On top of a steel pipe, 70 mm across with a 2 mm wall, sits a plastic gland that grips a robot's cables. Something must join the two. Take the pipe's axis and its upper end as datum.

The gland drops over the pipe's end by 8 mm and is centred by it, so that length must stay bare. Its body is 77 mm across. Its foot, 6 mm thick, has two 5.5 mm holes 54 mm to either side of the axis, for M5 × 12 screws. Nuts cannot be held from below once the robot is built. The cables tug and twist lightly as the robot slews. Inside the pipe they slide, so nothing may reach its bore. Order quantity is 300 a year.

The part is a ring with two ears, laser cut from 6 mm S355, which welds to the pipe without trouble.

The bore is 70.3 mm, so the pipe passes through and its bare end still centres the gland. The only weld lies underneath, outside the pipe: it disturbs neither the gland's seat nor the bore where the cables slide.

The ring is 84 mm across, which supports the gland's 77 mm body all round. Towards the screws it tapers into ears of 9 mm radius, 126 mm over all; a full disc of that size would only add weight and catch cables.

Both ears are tapped M5 right through. An M5 × 12 screw leaves 6 mm after the gland's foot, exactly the plate's thickness, so no nut is needed.

The model, in CadQuery:

```python
"""Standpipe flange. The pipe stands through it and centres the gland; its seam lies underneath.
z runs up the pipe's axis from the ring's underside, which lies 14 mm below the pipe's upper end."""

from math import acos, cos, sin
import cadquery as cq

GLAND_SCREWS = ((0, -54), (0, 54))
PIPE_D = 70
PIPE_PLATE = 6
PIPE_FLANGE_D = 84
PIPE_PLAY = 0.3
PIPE_EAR_R = 9
PIPE_FLANGE_THREAD_D = 5


def standpipe_flange_flat():
    """The outline that runs anticlockwise round the hub and the two ears."""
    hub_r, ear_v = PIPE_FLANGE_D / 2, GLAND_SCREWS[1][1]
    way = acos((hub_r - PIPE_EAR_R) / ear_v)
    hub_x, hub_y = hub_r * sin(way), hub_r * cos(way)
    ear_x, ear_y = PIPE_EAR_R * sin(way), ear_v + PIPE_EAR_R * cos(way)
    return (
        cq.Workplane("XY")
        .moveTo(hub_x, -hub_y)
        .threePointArc((hub_r, 0), (hub_x, hub_y))
        .lineTo(ear_x, ear_y)
        .threePointArc((0, ear_v + PIPE_EAR_R), (-ear_x, ear_y))
        .lineTo(-hub_x, hub_y)
        .threePointArc((-hub_r, 0), (-hub_x, -hub_y))
        .lineTo(-ear_x, -ear_y)
        .threePointArc((0, -ear_v - PIPE_EAR_R), (ear_x, -ear_y))
        .close()
    )


flange = (
    standpipe_flange_flat()
    .extrude(PIPE_PLATE)
    .faces(">Z")
    .workplane(origin=(0, 0, PIPE_PLATE))
    .hole(PIPE_D + PIPE_PLAY)
    .pushPoints(GLAND_SCREWS)
    .hole(PIPE_FLANGE_THREAD_D)
)

result = flange
```
